This bracket holds a depth camera level behind a window in a robot's nose. The camera weighs 45 g and gives off 2 W. Its flat back, 80 × 18 mm, has two M3 threads 45 mm apart on its centre line. Its lead, 4 mm thick, leaves the back on the same line, 36 mm to one side of the middle.

The bracket stands on a steel plate with two M4 nuts, 40 mm apart. Take the point midway between them, on the plate's top face, as datum: the camera's back must lie 17 mm ahead of it, upright, with its centre line 42.5 mm up. A cover closes the space 53 mm above the plate. Expect tugs of 5 N on the camera's lead; they should not tilt the view by more than a quarter of a degree. Indoor use, 3,600 a year.

The camera looks level, so a plain square angle is enough: one bend, no adjustment.

It is 2 mm 5052-H32, which bends without cracking, needs no coating indoors and draws some heat from the camera's back. At 64 mm wide, a 5 N tug at 42.5 mm tilts the upright by about 0.09°, and the foot's flexing ahead of its screws adds up to 0.06°. The lead pulls 36 mm off the middle, which also twists the upright sideways by up to 0.1°; together that turns the view by about 0.18°. The sheet's edge, 32 mm from the middle, clears the lead by 2 mm.

The camera screws onto the front of the upright through two 3.4 mm holes. The sheet ends 8 mm above the camera's centre line, at 50.5 mm, which leaves 2.5 mm under the cover.

The foot runs rearward, away from the window. Its 4.5 mm holes lie 15 mm behind the upright's rear face, so an M4 head and its driver stay clear of the 2 mm bend, and the foot ends 9 mm behind them. It is cut by laser, bent and tumbled to take off the edges.

CAD program (build123d, mm):

```python
"""Camera bracket, where it stands in the robot: y runs to the rear and z up from the floor. The brief's datum is at (0, -194, 182)."""

import math
from build123d import *

SIDES = (1, -1)
EYE_Y = -240
EYE_Z = 224.5
EYE_TILT = 15
PLATE_Z, PLATE_T, SMALL_T = 180, 2, 2  # SMALL_T: this bracket's sheet
PLATE_TOP = PLATE_Z + PLATE_T
EYE_BOLTS, EYE_PITCH, EYE_BACK = [(20, -194), (-20, -194)], 45, 29
CLEAR = {2.5: 2.9, 3: 3.4, 4: 4.5, 5: 5.5, 6: 6.6, 8: 9}
UP = (Align.CENTER, Align.CENTER, Align.MIN)
CUT = Mode.SUBTRACT
Y = Vector(0, 1, 0)
Z = Vector(0, 0, 1)


def tan(degrees):
    return math.tan(math.radians(degrees))


EYE = Location((0, EYE_Y, EYE_Z), (-EYE_TILT, 0, 0))
GAZE = Location(EYE.position)  # the depth camera stands level behind its slanted window, and sees the floor from 0.35 m ahead


def facing(point, direction):
    """A place whose z axis points along direction."""
    return Location(Plane(origin=point, z_dir=direction))


def folded(points, thickness, inside=1.0):
    """The section of a bent sheet about its middle line; the inside radius is given in thicknesses."""
    with BuildSketch() as sketch:
        with BuildLine():
            FilletPolyline(*points, radius=(inside + 0.5) * thickness)
        trace(line_width=thickness)
    return sketch.sketch.face()


def pegs(places, d, length, draft=0.0, mode=Mode.ADD):
    """Round bosses or holes that start d across at each place and run along its z axis, widening by draft."""
    with Locations(*places):
        if draft:
            Cone(d / 2, d / 2 + length * tan(draft), length, align=UP, mode=mode)
        else:
            Cylinder(d / 2, length, align=UP, mode=mode)


def holes(places, d, depth):
    pegs(places, d, depth, mode=CUT)


def at_z(points, z, direction=Z):
    return [facing((x, y, z), direction) for x, y in points]


def at_y(points, y, direction=Y):
    return [facing((x, y, z), direction) for x, z in points]


EYE_SCREWS = at_y([(s * EYE_PITCH / 2, 0) for s in SIDES], EYE_BACK + SMALL_T)

heel, foot = EYE_Y + EYE_BACK + SMALL_T / 2, PLATE_TOP + SMALL_T / 2
with BuildPart() as part:
    extrude(Plane.YZ * folded([(EYE_BOLTS[0][1] + 9, foot), (heel, foot), (heel, EYE_Z + 8)], SMALL_T), amount=32, both=True)
    holes(at_z(EYE_BOLTS, PLATE_TOP), CLEAR[4], SMALL_T)
    holes([GAZE * place * Pos(0, 0, -SMALL_T) for place in EYE_SCREWS], CLEAR[3], SMALL_T)

result = part.part
```
